- Sits on top of an outdoor 15 kV insulator, takes 100 A from the line cable and carries the sprung contact arm.
- Datum: insulator axis at the housing's top; "out" is towards the fuse.
- Insulator: round seat 4 mm up with a central M10 stud; upright pad 36 mm out with an M8 screw 20 mm down.
- Arm: root 17 mm wide, on a 7.9 mm pin 64 mm out and 10 mm down. It droops 16°.
- Measured from that pin, along the arm:
  - Hood: a channel 30 mm wide inside, lying 17 mm above the pin, with an M6 bolt 43 mm behind it.
  - Braid: M6 lug 34 mm behind and 10.5 mm above, seated 18 mm to one side.
- Line cable: 35 mm², lug hole 8.4 mm, arriving from behind.
- Load: the closed fuse pushes up with at most 175 N, 188 mm from the axis.
- 20,000 a year.

This part has seats in several directions, one of them tilted 16°. Milled from bar, most of the metal would become chips, so I cast it in aluminium bronze, which stands weather and carries both load and current. The holes are drilled afterwards.

The contact's push makes 175 × 188 = 33 Nm. The seat round the stud is only 17 mm across, so the stud alone would hold this on an 8.5 mm lever, with 3.9 kN. A 4.5 mm thick foot reaches down to the side pad. Its screw is 24 mm below the seat, where 1.4 kN is enough, and it also stops the terminal turning on the stud.

The fork is 29.4 mm wide, to fit inside the hood, with an 18 mm slot that leaves the arm 0.5 mm on each side.

The cable's ear points backward, away from the moving fuse. It is 10 mm thick and tapped M8. Its neck has at least 10 × 10.5 = 105 mm², so it runs below 1 A/mm².

The part in CadQuery (millimetres):

```python
"""Upper terminal."""

import cadquery as cq

BOSS_H = 4
PAD_X = 36
UPPER_PAD = 20
ARM_PIVOT = (64, -10)
DROOP = 16
ARM_W = 29
ROOT_W, LUG_Y = 17, 18  # the arm's root in its fork, and the seats of the braid's lugs
HOOD_W = 30
HOOD_Z = 17
TAB_W = 22
STACK_X = -43
BRAID_BOLT = (-34, 10.5)
EAR, EAR_T, STUD_SEAT, FOOT_T = (-22, 26), 10, 23, 4.5  # from the housing's top
TERMINAL_GAP = [(-12, 10), (20, 10), (20, -15), (-12, -15)]
PIN_HOLE = 8
M6_CLEAR = 6.6
M8_CLEAR = 9


def profile(*corners):
    """A side profile through corners (x, z), or (x, z, radius)."""
    points = [c[:2] for c in corners]
    sketch = cq.Sketch().polygon(points + points[:1])
    for x, z, radius in (c for c in corners if len(c) == 3):
        sketch = sketch.vertices(cq.NearestToPointSelector((x, z, 0))).fillet(radius).reset()
    return cq.Workplane("XZ").placeSketch(sketch)


def across(face, width):
    """Extrudes a side profile evenly about the middle plane."""
    return face.extrude(width / 2, both=True)


def make_arm():
    """The terminal's drooping end with the fork for the arm, still level, with the arm's pin at the origin."""
    side = cq.Workplane("XZ")
    return (
        across(profile((-20, 14), (6, 14, 2), (9, -9, 8), (-8, -8, 7), (-12, 4), (-20, 4)), HOOD_W - 0.6)  # fork
        .union(across(profile((-54, HOOD_Z), (5, HOOD_Z, 1), (5, 11), (-20, 4), (-54, 7)), TAB_W))
        .union(across(profile((-41, HOOD_Z, 2), (-18, HOOD_Z), (-18, 4), (-41, 4, 2)), ARM_W))
        .union(across(profile((-20, HOOD_Z, 2), (-12.5, HOOD_Z, 2), (-12.5, 2, 3), (-20, 2, 3)), 2 * LUG_Y - 1))  # shoulder
        .cut(across(profile(*TERMINAL_GAP), ROOT_W + 1))
        .union(side.center(*BRAID_BOLT).circle(12 / 2).extrude(-LUG_Y))
        .union(side.center(-24, 13).circle(5 / 2).extrude((ARM_W + 3) / 2, both=True))
        .cut(side.circle(PIN_HOLE / 2).extrude(HOOD_W, both=True))
        .cut(side.center(*BRAID_BOLT).circle(M6_CLEAR / 2).extrude(2 * LUG_Y, both=True))
        .cut(cq.Workplane("XY", origin=(STACK_X, 0, HOOD_Z)).circle(6 / 2).extrude(-15))
    )


def make_upper_terminal():
    arm = make_arm().rotate((0, 0, 0), (0, 1, 0), DROOP).translate((ARM_PIVOT[0], 0, ARM_PIVOT[1]))
    foot = across(profile((PAD_X, 6), (PAD_X, -UPPER_PAD - 8.5, 2), (PAD_X + FOOT_T, -UPPER_PAD - 8.5, 2), (PAD_X + FOOT_T, -9, 5), (47, 0), (47, 6)), 20)
    bridge = across(profile((0, 11), (18, 11), (18, 20.5), (0, 22.5)), TAB_W - 1)
    # ear for the line's cable lug
    ear = across(profile((0, 12), (-16, 12, 3), (-30, 15), (-30, 34, 7.5), (-14, 34, 7.5), (-14, 22.5, 1), (0, 22.5)), EAR_T)
    # rib, flush with the lug's seat
    rib = profile((-38, 14, 1), (-8, 14), (-8, 17.5), (-38, 17.5, 1)).extrude(EAR_T + 4).translate((0, EAR_T / 2, 0))
    stud_boss = profile(
        (0, BOSS_H), (8.5, BOSS_H), (8.5, 10.5, 1), (12, 10.5, 1), (12, STUD_SEAT, 1), (0, STUD_SEAT)
    ).revolve(360, (0, 0, 0), (0, 1, 0))

    return (
        arm.union(foot)
        .union(bridge)
        .union(ear)
        .union(rib)
        .union(stud_boss)
        .cut(cq.Workplane("XY").circle(11 / 2).extrude(STUD_SEAT))
        .cut(cq.Workplane("YZ", origin=(PAD_X, 0, -UPPER_PAD)).circle(M8_CLEAR / 2).extrude(FOOT_T + 1))
        .cut(cq.Workplane("XZ").center(*EAR).circle(8 / 2).extrude(EAR_T, both=True))
    )


result = make_upper_terminal()
```
